This piece closes the front of a servo motor, carries its fixed bearing and bolts the motor to the machine. 20,000 a year. z = 0 is the mounting face, + toward the output; y is up.

- Machine: 82 mm square seat, corners R9; spigot 50 j6 x 2.5; four M6 screws on a 95 circle, at 45°.
- Housing: meets it at z = -8, bore 73; O-ring of 1.5 cord between them; four M4 bolts at x ±36, y ±22.2; a 2.5 dowel at (38.3, 12.5) stands out 3.
- Bearing: 47 outside, from z = -11 to -25. A clamp plate holds it with three M3 screws on radius 27.8, at 0, 120 and 240°; the ring must stand 0.15 proud.
- Shaft seal: 32 outside, z = -1.5 to -8.5.
- Loads: 680 N radial and 250 N forward at the bearing, 6 Nm, and 35 Nm of bending from the cable connection.
- Wet surroundings; about 105 °C.

Bearing, seal and both spigots must run true to one axis, so one piece carries them all. At 20,000 a year I die-cast it in A380 and turn the fits, leaving 0.4 mm of stock there.

Solid metal between the bearing and the rear spigot would be a thick lump. I core it as a ring pocket, which leaves a 4 mm floor, and tie hub and spigot together with six ribs about 3 mm thick. A second groove, 6 mm deep from the mounting face, thins the metal between seal and front spigot.

The hub is a little over 3 mm thick round the bearing and ends at z = -24.85, so the ring stands 0.15 mm proud for the clamp. The bearing's shoulder opens to 41 mm and touches only the outer ring. A 1.7 mm web stops the seal. The M4 threads run through the full 8 mm plate. The rear spigot is 5.5 mm long, with the O-ring groove in it.

CAD program (FreeCAD, mm):

```python
"""Flange."""

import math
import FreeCAD as App
import Part
from FreeCAD import Vector

flange_side = 82
flange_corner = 9
flange_t = 8
spigot_d = 50  # j6
spigot_h = 2.5
mount_circle = 95
mount_hole = 6.6
tie = (36, 22.2)
front_bore = 73
lead_in = 0.5
front_dowel = (38.3, 12.5)
dowel_len = 8
dowel_in = 5
dowel_slip = 2.6
register_len = 5.5
register_play = 0.04
groove_w = 2
groove_depth = 1.2
groove_from = 1.5
stock = 0.4  # left on the castings where they are machined
front_bearing = (20, 47, 14, 28.6)  # bore, outside, width, inner ring
front_bearing_at = -11
collar_at = front_bearing_at - front_bearing[2]
seal_d = 32
seal_w = 7
seal_at = -1.5  # clear of a hub on the shaft's shoulder; its open side faces outward, so that water presses the lip on
web_d, web_t = 29.5, 1.7
relief_d = 41
clamp_bite = 0.15  # the outer ring stands proud of the hub, so that the clamp bears on it
clamp_r, clamp_screws, clamp_boss_r = 27.8, 3, 3.4
m3_clamp = (2.5, 8.6, 3, 7)  # drill, its depth, thread, its depth
front_hub_r, front_hub_end = 27, collar_at + clamp_bite
flange_pocket_r, flange_floor = 33.4, -4
face_recess = (18.6, 22.4, -6)  # radii and floor of the coring in the spigot
flange_ribs, rib_t = 6, 3
O, X, Y, Z = Vector(0, 0, 0), Vector(1, 0, 0), Vector(0, 1, 0), Vector(0, 0, 1)


def slope(degrees):
    return math.tan(math.radians(degrees))


def polar(radius, degrees):
    return radius * math.cos(math.radians(degrees)), radius * math.sin(math.radians(degrees))


def four(x, y):
    return [(x, y), (-x, y), (-x, -y), (x, -y)]


def outline(corners):
    """A closed wire through corners (x, y) or (x, y, radius)."""
    points = [Vector(c[0], c[1], 0) for c in corners]
    bends = []  # start, end and arc of each corner
    for i, corner in enumerate(corners):
        p = points[i]
        if len(corner) == 2:
            bends.append((p, p, None))
            continue
        radius = corner[2]
        a = (points[i - 1] - p).normalize()
        b = (points[(i + 1) % len(points)] - p).normalize()
        half = a.getAngle(b) / 2
        start = p + a * (radius / math.tan(half))
        end = p + b * (radius / math.tan(half))
        middle = p + (a + b).normalize() * (radius / math.sin(half) - radius)
        bends.append((start, end, Part.Arc(start, middle, end).toShape()))
    edges = []
    for i, (start, end, arc) in enumerate(bends):
        edges.append(Part.LineSegment(bends[i - 1][1], start).toShape())
        if arc:
            edges.append(arc)
    return Part.Wire(edges)


def turned(corners):
    """A solid of revolution about z through corners (r, z) or (r, z, radius)."""
    return Part.Face(outline(corners).rotated(O, X, 90)).revolve(O, Z, 360)


def drafted(length, width, depth, taper, corner=0):
    """A block from z = 0 downward that narrows by taper degrees on each side."""
    wires = []
    for z, inset in [(0, 0), (-depth, depth * slope(taper))]:
        corners = four(length / 2 - inset, width / 2 - inset)
        if corner:
            corners = [(x, y, corner - inset) for x, y in corners]
        wires.append(outline(corners).translated(Vector(0, 0, z)))
    return Part.makeLoft(wires, True, True)


def drilled(d, depth, thread=0, thread_depth=0):
    """The room of a blind hole from z = 0 downward with its 140 degree point; a thread or a reamed length at its own diameter."""
    mouth = [(thread / 2, 0), (thread / 2, -thread_depth), (d / 2, -thread_depth)] if thread else [(d / 2, 0)]
    return turned([(0, 0), *mouth, (d / 2, -depth), (0, -depth - d / 2 * slope(20))])


def cast_spigot(d, root, tip):
    """A spigot as cast, from root to tip along z: stock, draft and a fillet at its root."""
    r, inside = d / 2 + stock, root + math.copysign(1, root - tip)
    return turned([(0, inside), (r + 1, inside), (r + 1, root), (r + abs(tip - root) * slope(1.5), root, 0.7), (r, tip), (0, tip)])


def register_profile(bore, way):
    """(r, z) of a spigot from its root at z = 0 to its tip, with the O-ring's groove and a lead-in."""
    r, floor = (bore - register_play) / 2, bore / 2 - groove_depth
    steps = [(r, 0), (r, groove_from), (floor, groove_from), (floor, groove_from + groove_w), (r, groove_from + groove_w),
             (r, register_len - lead_in), (r - lead_in, register_len)]
    return [(x, way * z) for x, z in steps]


def clamp_holes():
    return [polar(clamp_r, k * 360 / clamp_screws) for k in range(clamp_screws)]


def flange_pocket(ring_end):
    """The room between the hub and the rear spigot, less its ribs."""
    pocket = turned([(front_hub_r + 0.4, flange_floor, 1.5), (flange_pocket_r - 0.5, flange_floor, 1.5), (flange_pocket_r, ring_end), (front_hub_r, ring_end)])
    rib = drafted(14, rib_t + 0.3, flange_t, 3).translated(Vector((front_hub_r + flange_pocket_r) / 2, 0, flange_floor))
    pocket = pocket.cut([rib.rotated(O, Z, k * 360 / flange_ribs) for k in range(flange_ribs)])
    # the ribs' edges along the walls, and the short arcs at their free ends
    rib_end = flange_floor - flange_t
    edges = []
    for e in pocket.Edges:
        z = e.CenterOfMass.z
        along_wall = z > rib_end and abs(e.Vertexes[0].Z - e.Vertexes[-1].Z) > 0.5
        at_end = abs(z - rib_end) < 1e-3 and e.Length < rib_t
        if along_wall or at_end:
            edges.append(e)
    return pocket.makeFillet(0.8, edges)


def flange_casting():
    front, back = stock, -flange_t - stock
    hub_end, ring_end = front_hub_end - stock, -flange_t - register_len - stock
    web = seal_at - seal_w
    casting = drafted(flange_side, flange_side, front - back, 1.5, flange_corner).translated(Vector(0, 0, front))
    casting = casting.fuse(cast_spigot(spigot_d, front, spigot_h + stock))
    casting = casting.fuse(cast_spigot(front_bore, back, ring_end)).removeSplitter()
    # pocket between the hub and the rear spigot, with its ribs
    casting = casting.cut(flange_pocket(ring_end))
    casting = casting.fuse(turned([(0, ring_end), (front_hub_r, ring_end), (front_hub_r - 0.3, hub_end), (0, hub_end)]))
    # each boss has its seam toward the hub
    boss = Part.makeCone(clamp_boss_r, clamp_boss_r + 0.5, flange_floor + 1 - hub_end, Vector(-clamp_r, 0, hub_end))
    for k in range(clamp_screws):
        casting = casting.fuse(boss.rotated(O, Z, 180 + k * 360 / clamp_screws))
    inner, outer, floor = face_recess
    casting = casting.cut(turned([(inner - 0.15, spigot_h + stock), (inner + 0.3, floor, 1), (outer - 0.3, floor, 1), (outer + 0.15, spigot_h + stock)]))
    seal_r, web_r, seat_r = seal_d / 2 - stock, web_d / 2 - stock, front_bearing[1] / 2 - stock
    return casting.cut(turned([(0, spigot_h + stock), (seal_r, spigot_h + stock), (seal_r - 0.3, web + stock, 0.7), (web_r, web + stock), (web_r - 0.15, web - web_t - stock),
                               (relief_d / 2 - stock - 0.15, web - web_t - stock, 0.5), (relief_d / 2 - stock, front_bearing_at - stock),
                               (seat_r - 0.5, front_bearing_at - stock, 0.7), (seat_r, hub_end), (0, hub_end)]))


def flange_bore():
    """(r, z) of the bearing seat, from the hub's end inward."""
    r, web = front_bearing[1] / 2, seal_at - seal_w
    return [(r + lead_in, front_hub_end), (r, front_hub_end + lead_in), (r, front_bearing_at), (relief_d / 2, front_bearing_at), (relief_d / 2, web - web_t),
            (web_d / 2, web - web_t), (web_d / 2, web)]


far = flange_side
flange = flange_casting()
# mounting face, spigot and seal seat
flange = flange.cut(turned([(0, spigot_h), (spigot_d / 2 - lead_in, spigot_h), (spigot_d / 2, spigot_h - lead_in), (spigot_d / 2, 0),
                            (far, 0), (far, 5), (0, 5)]))
flange = flange.cut(turned([(0, spigot_h), (seal_d / 2 + 0.3, spigot_h), (seal_d / 2, spigot_h - 0.8), (seal_d / 2, seal_at - seal_w),
                            (0, seal_at - seal_w)]))
# joint face, rear spigot and bearing seat
spigot = [(r, z - flange_t) for r, z in register_profile(front_bore, -1)]
inside = flange_pocket_r - 1
flange = flange.cut(turned([(far, -flange_t), *spigot, (inside, spigot[-1][1]), (inside, front_hub_end), (0, front_hub_end), (0, -30), (far, -30)]))
flange = flange.cut(turned([(0, front_hub_end), *flange_bore(), (0, seal_at - seal_w)]))
for k in range(4):
    x, y = polar(mount_circle / 2, 45 + k * 90)
    flange = flange.cut(Part.makeCylinder(mount_hole / 2, 40, Vector(x, y, -30)))
for x, y in four(*tie):
    flange = flange.cut(Part.makeCylinder(2, 40, Vector(x, y, -30)))  # M4
dowel_hole = drilled(dowel_slip, dowel_len - dowel_in + 1).rotated(O, Y, 180)
flange = flange.cut(dowel_hole.translated(Vector(*front_dowel, -flange_t)))
clamp_hole = drilled(*m3_clamp).rotated(O, Y, 180)
for x, y in clamp_holes():
    flange = flange.cut(clamp_hole.translated(Vector(x, y, front_hub_end)))

result = flange
Part.show(result)
```
